The drives on a robot's carriage need a hood. You design its front, top and back as one piece; two flat sides will be cut to its profile and joined to its edges. It must lift straight off.

Datum: the carriage plate's underside at its front left corner. The plate is 322.5 mm wide, 451 mm long and 22 mm thick. A clamp bar occupies the first 20 mm of its length, so the hood stands behind it. Two beams leave through the front, at 54 to 94 mm and 266 to 306 mm across, up to 104 mm high. A drive belt runs to the left of the first. Inside, a bracket rises to 212 mm, and a motor ends 406 mm back, at heights up to 205 mm.

On top goes a beacon, 224 mm across and 131 mm back: one 12 mm lead hole, and four M3 on a 64 mm circle. The front takes a spare cable grommet in a 16 mm hole, 253 mm across and 142 mm up. The hood rides at up to 15 m/s². 60 a year.

One strip of 1.5 mm DC01 makes front, top and back, so only the two sides have to be welded on. It is laser-cut flat with all its openings, then folded at the front and rolled at the back.

The front stands 21 mm back, 1 mm behind the clamp bar. The hood is 436 mm deep and 292 mm high, which leaves about 80 mm above the bracket for wiring and warm air. The rear corner is rolled to a radius of 165 mm. At the motor's upper edge the sheet is still about 30 mm behind it.

Both beams' openings run out at the lower edge and at the sides, so the hood lifts off without touching beams or belt. They clear each beam by 1 mm across and 2 mm in height. The tongue between them ends 1 mm above the carriage. The back reaches down to the plate's underside and covers its edge.

The top has the beacon's five holes, and the front one 16 mm hole for a grommet.

The part in build123d (millimetres):

```python
"""Hood. x runs to the right, y back and z up; the origin, at the top front edge, lies 191 mm across, 21 mm back and 292 mm up from the brief's datum."""

import math
from collections import namedtuple
from build123d import *

X, Y, Z = Vector(1, 0, 0), Vector(0, 1, 0), Vector(0, 0, 1)


def around(middle, size):
    return (middle - size / 2, middle + size / 2)


def mid(pair):
    return (pair[0] + pair[1]) / 2


def wider(pair, by):
    return (pair[0] - by, pair[1] + by)


LIFT = (-465, 5)  # of the first stage; the ram goes twice as far: working stroke 900
CLEAR = {3: 3.4, 4: 4.5, 5: 5.5, 6: 6.6, 8: 9, 10: 11, 12: 13.5, 16: 18}
Guide = namedtuple("Guide", "size rail_w rail_h waist screw hole head sink height gap width length steel along across deep rail_kg_m block_g")
GUIDE_25 = Guide(25, 23, 22, 16.6, 6, 7, 11, 9, 40, 5.5, 48, 84, 58, 35, 35, 8, 3.21, 510)  # ISO 12090 profile rails
GUIDE_20 = Guide(20, 20, 17.5, 14.6, 5, 6, 9.5, 8.5, 30, 4.6, 44, 77.5, 50.5, 36, 32, 6, 2.21, 300)
GUIDE_15 = Guide(15, 15, 15, 11, 4, 4.5, 7.5, 5.3, 28, 4.3, 34, 61.4, 39.4, 26, 26, 5, 1.45, 180)
Belt = namedtuple("Belt", "pitch width back land depth root tip groove groove_l groove_deep teeth")
HTD_8 = Belt(8, 30, 1.55, 0.7, 3.1, 5.2, 2.6, 6, 33.2, 3.4, 28)  # ISO 13050 8M, and the teeth of its pulley
HTD_5 = Belt(5, 25, 1.2, 0.6, 2, 3, 1.6, 3.5, 27, 2.2, 32)  # ISO 13050 5M
R_8, R_5 = (b.pitch * b.teeth / (2 * math.pi) for b in (HTD_8, HTD_5))  # pitch radii
MOUNT_T, BELT_OFF = 12, 23  # every belt's middle lies this far from its drive's mounting plate
BUFFER_L = 20
SHEET, PANEL, BRACKET_T = 1.5, 2, 4
SEAT_DEEP = 2
FOOT = (380, 210, 19.5)
FLANGE_Z = (337.5, 352)
BACK_LINE = [(-152, FOOT[2]), (-112, 175, 520), (-141, FLANGE_Z[0])]
BELLY_LINE = [(180, FOOT[2]), (180, 155, 155), (787, 268)]
BEAM_X = (-305, 1700)
BEAM_Z = (FLANGE_Z[1], 452)
PAD_Z = (BEAM_Z[1], 463)
RAIL_Z = 460
END_PLATE_T = 10
END_PLATE_X = (BEAM_X[0] - END_PLATE_T, BEAM_X[0])
BEAM_CAP = [(1652, PAD_Z[1] + SHEET), (1768, PAD_Z[1] + SHEET, 22), (1730, 336, 14), (1652, 336)]
TRAY_Y = (131, 241)
TRAY_Z = (290, 318)
SLED_X, SLED_Y, SLED_Z = (-191, 131.5), (-151, 300), (RAIL_Z + GUIDE_25.height, 522)
SEAT_Z = SLED_Z[1] - SEAT_DEEP
OMEGA_X, OMEGA_Z = -19, 665
HOOD_X, HOOD_Y, HOOD_TOP, HOOD_R = wider(SLED_X, 0.1), (-130, 306), 792, 165
HOOD_GROMMET = (62, HOOD_Y[0], 642)
BEACON_AT = (33, -20, HOOD_TOP)
BEACON_LEAD = 12
BEACON_SCREWS = [Vector(32, 0, 0).rotate(Axis.Z, 45 + 90 * k) for k in range(4)]
KICK_X, KICK_Y, KICK_Z, KICK_W = (-117, 95), (-1120, -34), (SEAT_Z, 604), 40  # far and near beam
FRAME_X = wider(KICK_X, KICK_W / 2)
KICK_RAIL_Z = KICK_Z[1] - SEAT_DEEP
SADDLE_Y = (SLED_Y[0], SLED_Y[0] + 20)
TIE_Y = (KICK_Y[0] - 15, KICK_Y[0])
KICK_CAP = [(-1121, 517), (-1176, 517, 14), (-1204, KICK_Z[1] + SHEET, 28), (-1121, KICK_Z[1] + SHEET)]
KICK_MOUNT_X = (FRAME_X[0] - MOUNT_T, FRAME_X[0])
KICK_BELT_Y = (-1040, 90)
KICK_BELT_Z = 568
KICK_TRAY_X = (-265, -201)
KICK_TRAY_Y = (-1110, -160)
ARM_X = -30
DECK_X, DECK_Y = (-193, 119), (-735, -410)
DECK_Z = (KICK_RAIL_Z + GUIDE_20.height, 648)
RAM_X = around(ARM_X, 44)
RAM_Y = (-697, -665)
RAM_Z = (276, 1130)
RAM_RAIL_Y = RAM_Y[1] - SEAT_DEEP
STAGE_RAIL_Y = -587
STAGE_X, STAGE_Y = around(ARM_X, 40), (RAM_RAIL_Y + GUIDE_15.height, STAGE_RAIL_Y + SEAT_DEEP)
UPRIGHT_Y = (STAGE_RAIL_Y + GUIDE_20.height, -541)
ARM_Z, END_T, END_BLOCK_H, TENSION_BLOCK_H = (340, 1326), 10, 44, 74
STAGE_Z = (ARM_Z[0] + END_T + END_BLOCK_H, ARM_Z[1] - END_T - TENSION_BLOCK_H)
UPRIGHT_X = (-53, 45)
CHEEK_X, CHEEK_Z = (UPRIGHT_X[1], UPRIGHT_X[1] + 12), (392, 755)
LIFT_PINION, LIFT_MOUNT_X = (-540, 736), (-114, -99)
MOTOR_COVER_X = (-379, -103)
KICK_ARM_Y = (DECK_Y[0], -688)
COVER_X = (6.5, 40)
COVER_Y = (-680, -600)
DOUBLER_Y = -638
DOUBLER_TEETH = 389
DOUBLER_LOW = ARM_Z[0] + 38
DOUBLER_Z = (DOUBLER_LOW, DOUBLER_LOW + (DOUBLER_TEETH - HTD_5.teeth) * HTD_5.pitch / 2)
RAM_CLAMP_Z = DOUBLER_Z[0] + 134 * HTD_5.pitch
CATCH_Z = ARM_Z[0] + END_T + BUFFER_L - LIFT[0]
WRIST_Y = mid(RAM_Y)
SOCKET_Z = (262, 292)
CYLINDER = 54.5
FORK_X = around(ARM_X, CYLINDER)
PIVOT = (-690, 62)
COUPLER_X = (FORK_X[1], FORK_X[1] + 18)
COUPLER_Z = (208, 236)
Chain = namedtuple("Chain", "name pitch height width wall bend links fixed moving heading inward screws")
CHAIN_FOOT = 0.5
ARM_CHAIN = Chain("Arm chain", 34, 25, 32, 2.5, 38, 23, Vector(-143.5, -680, 745), Vector(RAM_X[0] + 12.5 + CHAIN_FOOT, -680, 1290), Z, X, [(30, 0), (64, 0)])
CABINET_X = (-650, -325)
CABINET_Y = (-300, 260)
CABINET_Z = (160, 655)
DOOR_X = (CABINET_X[0] + 3, CABINET_X[1] - 12)
DOOR_Z = (200, 650)
SEAL_GAP = 2
DOOR_Y = (CABINET_Y[0] - SEAL_GAP - PANEL, CABINET_Y[0] - SEAL_GAP)
CHASSIS_X = (CABINET_X[1] - 20 - BRACKET_T, CABINET_X[1] - 20)
CHASSIS_Z = (335, 630)
GROMMET_D = 16
PLANES = {"X": (Plane.YZ, X), "Y": (Plane.XZ, Y), "Z": (Plane.XY, Z)}
BASE = (Align.CENTER, Align.CENTER, Align.MIN)


def about(origin):
    """Inside it, sizes are given as they lie in the robot, and this point is the piece's origin."""
    return Locations(-Vector(origin))


def spot(point, way=Z, across=None):
    """A place whose z points that way, and its x across."""
    return Location(Plane(point, x_dir=across, z_dir=way))


def block(x, y, z, mode=Mode.ADD):
    with Locations((mid(x), mid(y), mid(z))):
        Box(abs(x[1] - x[0]), abs(y[1] - y[0]), abs(z[1] - z[0]), mode=mode)


def outline(corners):
    """A sketch through corners (u, v) or (u, v, radius)."""
    turns = []
    for before, corner, after in zip(corners[-1:] + corners[:-1], corners, corners[1:] + corners[:1]):
        at, radius = Vector(corner[:2]), corner[2] if len(corner) > 2 else 0
        back, on = (Vector(before[:2]) - at).normalized(), (Vector(after[:2]) - at).normalized()
        half = math.radians(back.get_angle(on)) / 2
        reach = radius / math.tan(half)
        turns.append([at + back * reach, at + (back + on).normalized() * (radius / math.sin(half) - radius), at + on * reach] if radius else [at])
    with BuildSketch() as sketch:
        with BuildLine():
            for turn, following in zip(turns, turns[1:] + turns[:1]):
                if len(turn) == 3:
                    ThreePointArc(*turn)
                if (following[0] - turn[-1]).length > 1e-6:
                    Line(turn[-1], following[0])
        make_face()
    return sketch.face()


def folded(line, thickness):
    """The section of a bent sheet: the metal lies left of the line, whose corners carry their radii."""
    ways = [(Vector(b[:2]) - Vector(a[:2])).normalized() for a, b in zip(line, line[1:])]
    other = []
    for corner, came, goes in zip(line, ways[:1] + ways, ways + ways[-1:]):
        at = Vector(corner[:2]) + Z.cross(came + goes) * (thickness / (1 + came.dot(goes)))
        other.append((at.X, at.Y, corner[2] - math.copysign(thickness, came.cross(goes).Z)) if len(corner) > 2 else (at.X, at.Y))
    return outline(list(line) + other[::-1])


def prism(axis, sketch, span, mode=Mode.ADD):
    """Extrudes a sketch along an axis. Its u and v are y, z along X; x, z along Y; x, y along Z."""
    plane, way = PLANES[axis]
    add(extrude(Pos(way * min(span)) * (plane * sketch), amount=abs(span[1] - span[0]), dir=way, mode=Mode.PRIVATE), mode=mode)


def pegs(points, way, d, length, mode=Mode.ADD):
    with Locations(*[spot(p, way) for p in points]):
        Cylinder(d / 2, length, align=BASE, mode=mode)


def holes(points, way, d, depth):
    pegs(points, way, d, depth, Mode.SUBTRACT)


def moved(points, by):
    return [Vector(p) + by for p in points]


POST_X = ARM_CHAIN.fixed.X - ARM_CHAIN.height / 2 - CHAIN_FOOT
RAM_CLAMP_Y = DOUBLER_Y - R_5 - HTD_5.back
CUT = Mode.SUBTRACT
ORIGIN = {  # where the origin of a piece that is drawn in its place lies in the robot
    "Pedestal side": (0, 0, FOOT[2]), "Pedestal back": (BACK_LINE[0][0], 0, FOOT[2]), "Pedestal belly": (BELLY_LINE[0][0], 0, FOOT[2]), "Pedestal flange": (0, 0, FLANGE_Z[0]),
    "Traverse tube": (0, 0, mid(BEAM_Z)), "Beam end plate": (END_PLATE_X[0], 0, mid(BEAM_Z)), "Beam cap": (BEAM_CAP[0][0], 0, PAD_Z[1]), "Traverse tray": (0, mid(TRAY_Y), TRAY_Z[0]),
    "Cabinet hanger": (END_PLATE_X[0], 0, mid(BEAM_Z)), "Cabinet shell": (CABINET_X[1], 0, CABINET_Z[0]), "Cabinet front": (CABINET_X[1], CABINET_Y[0], CABINET_Z[0]),
    "Cabinet back": (CABINET_X[1], CABINET_Y[1], CABINET_Z[0]), "Cabinet door": (DOOR_X[1], DOOR_Y[1], DOOR_Z[0]), "Cabinet lid": (CABINET_X[0], 0, CABINET_Z[0]), "Chassis": (CHASSIS_X[0], 0, CHASSIS_Z[0]),
    "Traverse carriage": (0, 0, SLED_Z[0]), "Traverse mount": (OMEGA_X, BELT_OFF, OMEGA_Z), "Kick mount": (KICK_MOUNT_X[0], KICK_BELT_Y[1], KICK_BELT_Z), "Saddle": (mid(KICK_X), SADDLE_Y[0], SLED_Z[1]),
    "Hood": (0, HOOD_Y[0], HOOD_TOP), "Hood vent side": (HOOD_X[1], 0, SLED_Z[0]), "Hood far side": (HOOD_X[0], 0, SLED_Z[0]),
    "Far kick beam": (KICK_X[0], KICK_Y[1], mid(KICK_Z)), "Near kick beam": (KICK_X[1], KICK_Y[1], mid(KICK_Z)), "Tie plate": (mid(KICK_X), TIE_Y[1], KICK_Z[0]), "Kick cap": (mid(KICK_X), KICK_CAP[0][0], KICK_Z[1]),
    "Tension slide": (FRAME_X[0], KICK_BELT_Y[0], KICK_BELT_Z), "Kick tray": (mid(KICK_TRAY_X), KICK_TRAY_Y[1], KICK_Z[0]),
    "Kick carriage": (ARM_X, UPRIGHT_Y[1], DECK_Z[0]), "Upright": (ARM_X, UPRIGHT_Y[0], DECK_Z[0]), "Cheek": (CHEEK_X[0], UPRIGHT_Y[1], CHEEK_Z[0]), "Lift mount": (LIFT_MOUNT_X[1], *LIFT_PINION),
    "Upright brace": (ARM_X, UPRIGHT_Y[1], DECK_Z[0]), "Tension block": (ARM_X, DOUBLER_Y, STAGE_Z[1]), "Idler slide": (STAGE_X[1], DOUBLER_Y, DOUBLER_Z[1]), "Ram catch": (RAM_X[0], WRIST_Y, CATCH_Z),
    "Motor cover": (MOTOR_COVER_X[1], *LIFT_PINION), "Kick chain arm": (DECK_X[0], KICK_ARM_Y[0], DECK_Z[0]), "Arm chain post": (POST_X, ARM_CHAIN.fixed.Y, DECK_Z[1]),
    "First stage": (ARM_X, mid(STAGE_Y), STAGE_Z[0]), "Arm cover": (COVER_X[1], COVER_Y[0], ARM_Z[0]), "Ram": (ARM_X, WRIST_Y, RAM_Z[0]), "Chain riser": (ARM_X, WRIST_Y, RAM_Z[1]),
    "Ram clamp": (RAM_X[1], RAM_CLAMP_Y, RAM_CLAMP_Z), "Wrist socket": (ARM_X, WRIST_Y, SOCKET_Z[0]), "Wrist fork": (ARM_X, *PIVOT), "Tool plate": (ARM_X, *PIVOT),
    "Coupler block": (COUPLER_X[0], WRIST_Y, mid(COUPLER_Z)),
}


def hood_line(front_edge):
    return [(HOOD_Y[1], SLED_Z[0]), (HOOD_Y[1], HOOD_TOP, HOOD_R), (HOOD_Y[0], HOOD_TOP, 2 * SHEET), (HOOD_Y[0], front_edge)]


front, low = around(HOOD_Y[0], 2 * SHEET + 1), (SLED_Z[0], KICK_Z[1] + 2)
with BuildPart() as hood, about(ORIGIN["Hood"]):
    prism("X", folded(hood_line(SLED_Z[1] + 1), SHEET), HOOD_X)
    block((HOOD_X[0], KICK_X[0] + KICK_W / 2 + 1), front, low, CUT)  # far beam and kick belt
    block((KICK_X[1] - KICK_W / 2 - 1, HOOD_X[1]), front, low, CUT)
    holes([HOOD_GROMMET], Y, GROMMET_D, SHEET)
    holes([BEACON_AT], -Z, BEACON_LEAD, SHEET)
    holes(moved(BEACON_SCREWS, Vector(BEACON_AT)), -Z, CLEAR[3], SHEET)

result = hood.part
```
